Lifting propeller for a toy quadcopter that weighs 34 g and flies on four of them. This one turns clockwise seen from above.
Datum: motor axis, ground z = 0, mm.
- Shaft: 0.8 diameter, plain, tip at z 23.4. The motor's bearing ends at z 18.7, and the pod round it at z 18.9 with an opening 4.66 across.
- Lift 8.5 g in hover and about 15 g at 30,000 rpm, the highest speed; shaft torque 0.6 mN m.
- A shield's struts stand 25.2 from the axis at blade height; its rail's top is at z 26.5, and nothing should stick out above it. The craft's canopy comes nearer, to 24.0 from the axis at the height of the blade tips.
- Held by the shaft alone, pressed on and pulled off by hand, under 30 N.
- It will touch curtains, walls and fingers, so it should bend rather than splinter.
- 200,000 a year, plus spares.

Blades that hit walls and fingers should flex, so I mould them in polypropylene. At 30,000 rpm the tips run at 68 m/s, and the pull at the root is only about 3 MPa: ρv²/2 = 2 MPa for an even blade, and half as much again because this one is narrow at its root.

Two blades reach 21.7 mm, which leaves about 3.5 mm to the struts and 2.3 mm to the canopy. Their pitch is 24 mm, with the slope held to 32° near the hub, where it would otherwise become too steep. The chord is widest, 7.2 mm, at a little over half radius. The lower face is flat across each section and the upper one arched, 0.8 mm thick at the tip and thicker inward.

The hub is 4.2 mm across and runs from z 19.2 to 25.5, clear of the bearing by 0.5 mm and below the rail's top. Its bore guides the shaft at 0.82 mm, then grips it over the last 1.6 mm at 0.76 mm. I gauge that length to 0.71–0.77 mm, so it is tight at either limit. The pull-off force is to be tested.

The model, in CadQuery:

```python
"""Propeller CW."""

import math
import cadquery as cq

MOTOR_L = 15.0
MOTOR_Z = 3.2
SHAFT_OUT = 5.2
HUB_D = 4.2
HUB_Z = (19.2, 25.5)
HUB_DIMPLE = (1.0, 0.2)
HUB_BORE = 0.76
HUB_GRIP = 1.6  # the tight length, which should let go at under 30 N
HUB_GUIDE_D = 0.82
PROP_R = 21.7
PROP_PITCH = 24.0
BLADE_STEEPEST = 32.0
BLADE_Z = (21.8, 23.4)
BLADE_T = 0.8
BLADE_EDGE = 0.4
BLADE_CHORDS = ((1.0, 2.8), (3.5, 4.2), (6.0, 5.9), (9.0, 7.1), (12.0, 7.2), (15.0, 6.7), (18.0, 5.7), (20.3, 4.4), (PROP_R, 2.6))


def lean(height, angle):
    return height * math.tan(math.radians(angle))


def blade_station(radius, hand):
    """Height and slope of the blade's flat face at a radius; hand 1 lifts when it turns anticlockwise."""
    slope = min(PROP_PITCH / (2 * math.pi * radius), lean(1, BLADE_STEEPEST))
    return BLADE_Z[0] + (BLADE_Z[1] - BLADE_Z[0]) * radius / PROP_R, hand * slope


def blade(hand):
    sections = []
    for radius, chord in BLADE_CHORDS:
        z, slope = blade_station(radius, hand)
        y = chord / 2 / math.hypot(1, slope)
        thick = BLADE_T * math.hypot(1, slope) * (1 + 0.4 * (1 - radius / PROP_R) ** 2)
        section = (
            cq.Workplane("YZ", origin=(radius, 0, 0))
            .polyline([(-y, z - y * slope + BLADE_EDGE), (-y, z - y * slope), (y, z + y * slope), (y, z + y * slope + BLADE_EDGE)])
            .threePointArc((0, z + thick), (-y, z - y * slope + BLADE_EDGE))
            .wire()
        )
        sections.append(section.val())
    return cq.Workplane(obj=cq.Solid.makeLoft(sections))


hand = -1

radius, (low, top), (dimple, sunk) = HUB_D / 2, HUB_Z, HUB_DIMPLE
guide, floor = HUB_GUIDE_D / 2, MOTOR_Z + MOTOR_L + SHAFT_OUT

hub = (
    cq.Workplane("YZ")
    .polyline([(1.1, top), (dimple / 2, top), (dimple / 2 - 0.1, top - sunk), (0, top - sunk), (0, low), (radius - 0.3, low), (radius, low + 1.5), (radius, top - 1.9)])
    .tangentArcPoint((1.1, top), relative=False)
    .wire()
    .revolve(360, (0, 0, 0), (0, 1, 0))
)

# a lead-in, a guide, and the tight end
bore = (
    cq.Workplane("YZ")
    .polyline([(0, low), (guide + 0.3, low), (guide, low + 0.5), (guide, floor - HUB_GRIP - 0.2), (HUB_BORE / 2, floor - HUB_GRIP), (HUB_BORE / 2, floor), (0, floor)])
    .close()
    .revolve(360, (0, 0, 0), (0, 1, 0))
)

wing = blade(hand)
prop = hub.union(wing).union(wing.rotate((0, 0, 0), (0, 0, 1), 180)).cut(bore)

result = prop
```
